This gear sits on the rear end of a long tubular shaft in a robot's forearm and takes the drive for the tool's turn from a motor beside it.

Stations in mm, forward from the motor's mounting face:
- Motor pinion: 33 teeth, module 2, 20°, at 28 to 42, axis 73 from the shaft's. Peak torque 14.3 N m.
- Shaft: 17 mm outside, ground 0.01 over, open tube, its end at 29. A 5 × 14 key, 1.1 proud, is centred at 40.
- A ball bearing on the shaft starts at 50. The circlip before it, from 48, reaches inward to 26 mm diameter.
- A casting wall lies at 22. A neighbouring pinion is withdrawn past the gear, 43 from its axis.
- The gear runs in grease, which must not run down the tube.
- Up to 2,470 rpm. Make 300 a year.

Two things shape this wheel: a pinion that must slide past it, and an open tube that must stay dry.

At 73 mm centres the teeth add up to 73, so it has 40. The tips reach 42 mm from the axis, 1 mm inside the passing pinion. The teeth are 12 mm wide, against 14 on the pinion.

The bore is blind. A 3 mm floor closes the tube's end, and the keyway stops 3 mm short of it, so a full ring of metal grips the shaft there. The bore is about 0.02 mm tight: the wheel is warmed and pressed home against the floor, and the key carries the torque.

Toward the bearing the 30 mm hub steps down to 22 mm, which passes inside the circlip and ends 0.2 mm before the bearing.

I turn it from 42CrMo4, already hardened and tempered, grind the bore and finish-hob the teeth on it. No later quench can distort them. The keyway ends inside the bore, with no room for a slotting tool to run out, so I spark-erode it before grinding.

The part in build123d (millimetres):

```python
"""Twist wheel. It lies along z, forward up, with the motor's mounting face at z = 135."""

import math
from typing import NamedTuple
from build123d import *

GEAR_FIT = 0.01  # off the ground bore of a gear that shares its shaft with bearings
SEAT_FIT = 0.01  # every ball bearing is C3 and is pressed on one ring only: k5 on the shaft, and it slides in H6
TIGHT_OUTSIDE = ("6201", "6812")  # these are pressed into N6, and slide on g5
END_GAP = 0.2  # keeps a stack of spacers and rings from being clamped by its tolerances
KEY_W = 5
KEY_PROUD, LOW_KEY_PROUD = 2, 1.1
SHAFT_CLIP = {17: (16.2, 1.1, 1, 2.3, 3.8), 25: (23.9, 1.3, 1.2, 3, 4.4), 65: (62, 2.65, 2.5, 6.3, 7.8)}  # DIN 471: groove, its width, thickness, ring, eyes
BORE_CLIP = {32: (33.7, 1.3, 1.2, 3.2, 5.4), 35: (37, 1.6, 1.5, 3.4, 5.4), 47: (49.5, 1.85, 1.75, 4.4, 6.4)}  # DIN 472
SNAP_RING = {17: (16.6, 1.3, 1.2, 1.75, 0), 25: (24.5, 1.3, 1.2, 2.35, 0)}  # series WR, made for shallow grooves; they have no eyes
MODULE = 2
WHEEL_W = 12
WHEEL_TEETH = {4: 50, 5: 45, 6: 40}  # stepped, so that each pinion passes the wheels before its own
WHEEL_X = {4: 196, 5: 180, 6: 164}
OUTER_D, MIDDLE_D, INNER_D = 38, 25, 17
SHAFT_X = {4: (290, 771), 5: (240, 874), 6: (164, 853)}
BEARING = {"6003": (17, 35, 10), "6005": (25, 47, 12), "6201": (12, 32, 10), "6805": (25, 37, 7), "6809": (45, 58, 7), "6812": (60, 78, 10),
           "6903": (17, 30, 7), "6909": (45, 68, 12), "6913": (65, 90, 13), "NK65": (65, 78, 25)}
ROOT_BEARING_X = 252
ROOT_SEAL_X = 270
ROOT_SEAL = (65, 85, 8)
BEND_SEAL_X, BEND_SEAL, TWIST_SEAL_X, TWIST_SEAL = 279, (25, 37, 7), 230, (17, 28, 7)  # between the shafts, in the hubs of the roll and bend wheels
X, Y, Z = Vector(1, 0, 0), Vector(0, 1, 0), Vector(0, 0, 1)
CUT = Mode.SUBTRACT


def seat_fit(bearing):
    return -SEAT_FIT if bearing in TIGHT_OUTSIDE else SEAT_FIT


def journal(bearing):
    return BEARING[bearing][0] + seat_fit(bearing)


def housing(bearing):
    return BEARING[bearing][1] + seat_fit(bearing)


def across(axis, station):
    """The plane square to an axis. Its coordinates are the other two, in the order x, y, z."""
    return {"x": Plane.YZ.offset(station), "y": Plane.XZ.offset(-station), "z": Plane.XY.offset(station)}[axis]


def point(axis, station, u=0.0, v=0.0):
    return across(axis, station).from_local_coords((u, v, 0))


def polar(r, angle, about=(0, 0)):
    return about[0] + r * math.cos(math.radians(angle)), about[1] + r * math.sin(math.radians(angle))


def rect(u0, u1, v0, v1, r=0):
    return [(u0, v0, r), (u1, v0, r), (u1, v1, r), (u0, v1, r)]


def outline(plane, corners):
    """A sketch through corners (u, v) or (u, v, radius)."""
    area = sum(a[0] * b[1] - b[0] * a[1] for a, b in zip(corners, corners[1:] + corners[:1]))
    with BuildSketch(plane) as sketch:
        Polygon(*[c[:2] for c in (corners if area > 0 else corners[::-1])], align=None)
        for u, v, *r in corners:
            if r and r[0]:
                fillet(sketch.vertices().sort_by_distance((u, v, 0))[0], r[0])
    return sketch.sketch


def raised(sketch, axis, length, edge, draft, mode):
    way = {"x": X, "y": Y, "z": Z}[axis]
    solid = extrude(sketch, amount=abs(length), dir=way * math.copysign(1, length), taper=draft, mode=Mode.PRIVATE)
    if edge:
        ends = solid.faces().filter_by(Axis((0, 0, 0), way))
        solid = solid.fillet(edge, ends.edges())
    add(solid, mode=mode)


def block(axis, start, end, corners, edge=0, draft=0, mode=Mode.ADD):
    """Extrudes an outline along an axis, with its rims rounded by edge."""
    raised(outline(across(axis, start), corners), axis, end - start, edge, draft, mode)


def turned(axis, profile, at=(0, 0), mode=Mode.ADD):
    """Revolves a closed profile of (diameter, station) or (diameter, station, radius) about an axis."""
    way, out = {"x": (X, Y), "y": (Y, X), "z": (Z, X)}[axis]
    centre = point(axis, 0, *at)
    section = outline(Plane(centre, x_dir=out, z_dir=out.cross(way)), [(d / 2, s, *r) for d, s, *r in profile])
    revolve(section, Axis(centre, way), mode=mode)


def stepped(start, *steps, bore=False, chamfer=0.5):
    """The outside or the bore of a turned piece from steps (diameter, end), with its edges broken."""
    side, line, before = -1 if bore else 1, [], None
    for k, (d, end) in enumerate(steps):
        after = steps[k + 1][0] if k + 1 < len(steps) else None
        for other, station, way in ((before, start, 1), (after, end, -1)):
            broken = d and (other is None or side * (d - other) > 3 * chamfer)
            line += [(d - side * 2 * chamfer, station), (d, station + way * chamfer)][::way] if broken else [(d, station)]
        start, before = end, d
    return line


def eased(line, d, length=3):
    """Draws the chamfer at the upper end of a seal's track out into a lead-in for the lip."""
    k = max(k for k, p in enumerate(line) if p[0] == d)
    end = line[k + 1][1]
    return line[:k] + [(d, end - length), (d - length, end)] + line[k + 2:]


class Round(NamedTuple):
    """A turned shape along z: both lines run upward."""
    outside: list
    inside: list = []

    @property
    def span(self):
        return self.outside[0][1], self.outside[-1][1]

    @property
    def profile(self):
        return self.outside + (self.inside[::-1] or [(0, self.outside[-1][1]), (0, self.outside[0][1])])


class Groove(NamedTuple):
    """A circlip's groove in a shaft or bore of that size; the clip lies on the wall at face, and the groove runs on toward way."""
    size: int
    face: float
    way: int = 1
    snap: bool = False  # for a snap ring

    @property
    def inside(self):
        return self.size in BORE_CLIP

    @property
    def sizes(self):
        return (SNAP_RING if self.snap else SHAFT_CLIP | BORE_CLIP)[self.size]

    @property
    def d(self):
        return self.sizes[0]

    @property
    def span(self):
        return sorted((self.face, self.face + self.way * self.sizes[1]))


def half_tooth(module, teeth, backlash, r):
    """The half angle of a 20 degree involute tooth at a radius."""
    pitch, pressure = module * teeth / 2, math.radians(20)
    there = math.acos(min(pitch * math.cos(pressure) / r, 1))
    return (math.pi * module / 2 - backlash) / (2 * pitch) + math.tan(pressure) - pressure - math.tan(there) + there


def flank(module, teeth, backlash):
    """(radius, half angle of the tooth) from root to tip."""
    pitch = module * teeth / 2
    base, root, tip = pitch * math.cos(math.radians(20)), pitch - 1.25 * module, pitch + module
    low = max(base, root)
    radii = [root] * (root < base) + [low + (tip - low) * (k / 4) ** 1.5 for k in range(5)]
    return [(r, half_tooth(module, teeth, backlash, r)) for r in radii]


BACKLASH = 0.09


def tooth_gaps(module, teeth, start, end, backlash=BACKLASH):
    """Cuts spur teeth into the blank; one tooth lies on +x."""
    side = [polar(r, math.degrees(a) - 180 / teeth) for r, a in flank(module, teeth, backlash)]
    other, radial = [(u, -v) for u, v in side], len(side) - 5
    with BuildSketch(Plane.XY.offset(start - 1)) as gap:
        with BuildLine():
            for line in (side, other):
                Spline(line[radial:])
            Polyline(*side[radial::-1], *other[:radial + 1])
            Polyline(side[-1], (side[-1][0] + 1, side[-1][1]), (other[-1][0] + 1, other[-1][1]), other[-1])
        make_face()
    cutter = extrude(gap.sketch, amount=end - start + 2, dir=Z, mode=Mode.PRIVATE)
    add([cutter.rotate(Axis.Z, (k + 0.5) * 360 / teeth) for k in range(teeth)], mode=CUT)


def keyway(bore, start, end, width=KEY_W, proud=KEY_PROUD):
    block("z", start, end, rect(0, bore / 2 + proud + 0.2, -width / 2, width / 2), mode=CUT)


def blank(shape, *grooves):
    turned("z", shape.profile)
    for g in grooves:
        turned("z", rect(g.d, g.size + (-1 if g.inside else 1), *g.span), mode=CUT)


def blind(start, floor, d, end):
    """A bore with a flat floor, open at the upper end."""
    return [(0, start), (0, floor), (d, floor), (d, end - 0.5), (d + 1, end)]


def tip(module, teeth):
    return module * (teeth + 2)


MIDDLE_BEARING_X, MIDDLE_STEADY_X, INNER_BEARING_X, INNER_STEADY_X, ROLL_HUB_X, STEADY_FLOAT = 263, 197, 185, 221, 322, 2
WHEEL_TIP = {k: tip(MODULE, teeth) for k, teeth in WHEEL_TEETH.items()}
WHEEL_BORE = {4: OUTER_D, 5: MIDDLE_D - GEAR_FIT, 6: INNER_D - GEAR_FIT}
MIDDLE_SHOULDER, INNER_SHOULDER = MIDDLE_BEARING_X + BEARING["6005"][2], INNER_BEARING_X + BEARING["6003"][2]
MIDDLE_STEADY_END, INNER_STEADY_END = MIDDLE_STEADY_X + BEARING["6809"][2], INNER_STEADY_X + BEARING["6903"][2]
ROOT_SEAL_END, BEND_SEAL_END, TWIST_SEAL_END = ROOT_SEAL_X + ROOT_SEAL[2], BEND_SEAL_X + BEND_SEAL[2], TWIST_SEAL_X + TWIST_SEAL[2]
WHEELS = {
    4: Round(eased(stepped(WHEEL_X[4], (WHEEL_TIP[4], WHEEL_X[4] + WHEEL_W), (71, ROOT_BEARING_X), (journal("6913"), ROOT_SEAL_END + 4), (52, ROLL_HUB_X)), journal("6913")),
             stepped(WHEEL_X[4], (housing("6809"), MIDDLE_STEADY_END + STEADY_FLOAT), (50, MIDDLE_BEARING_X - 6), (housing("6005"), MIDDLE_SHOULDER), (42, BEND_SEAL_X - 1), (BEND_SEAL[1], BEND_SEAL_END),
                     (34, SHAFT_X[4][0]), (WHEEL_BORE[4], ROLL_HUB_X), bore=True)),
    5: Round(stepped(WHEEL_X[5], (WHEEL_TIP[5], WHEEL_X[5] + WHEEL_W), (49, MIDDLE_STEADY_X), (journal("6809"), MIDDLE_STEADY_END + 1), (42, MIDDLE_BEARING_X - 4), (31, MIDDLE_BEARING_X - END_GAP)),
             stepped(WHEEL_X[5], (housing("6003"), INNER_SHOULDER), (32, INNER_STEADY_X - 4), (housing("6903"), INNER_STEADY_END + STEADY_FLOAT), (TWIST_SEAL[1], TWIST_SEAL_END),
                     (22, SHAFT_X[5][0]), (WHEEL_BORE[5], MIDDLE_BEARING_X - END_GAP), bore=True, chamfer=0.4)),
    6: Round(stepped(WHEEL_X[6] - 3, (30, WHEEL_X[6]), (WHEEL_TIP[6], WHEEL_X[6] + WHEEL_W), (30, INNER_BEARING_X - 3), (22, INNER_BEARING_X - END_GAP)),
             blind(WHEEL_X[6] - 3, SHAFT_X[6][0], WHEEL_BORE[6], INNER_BEARING_X - END_GAP)),  # its floor keeps the grease out of the tube
}
WHEEL_GROOVES = {4: [Groove(65, ROOT_BEARING_X + BEARING["6913"][2]), Groove(47, MIDDLE_BEARING_X, -1)], 5: [Groove(35, INNER_BEARING_X, -1)], 6: []}
WHEEL_KEYWAYS = {k: (SHAFT_X[k][0] + 3, shape.span[1]) for k, shape in WHEELS.items()}
axis = 6

with BuildPart() as gear:
    blank(WHEELS[axis], *WHEEL_GROOVES[axis])
    tooth_gaps(MODULE, WHEEL_TEETH[axis], WHEEL_X[axis], WHEEL_X[axis] + WHEEL_W)
    keyway(WHEEL_BORE[axis], *WHEEL_KEYWAYS[axis], proud=LOW_KEY_PROUD)

result = gear.part
```
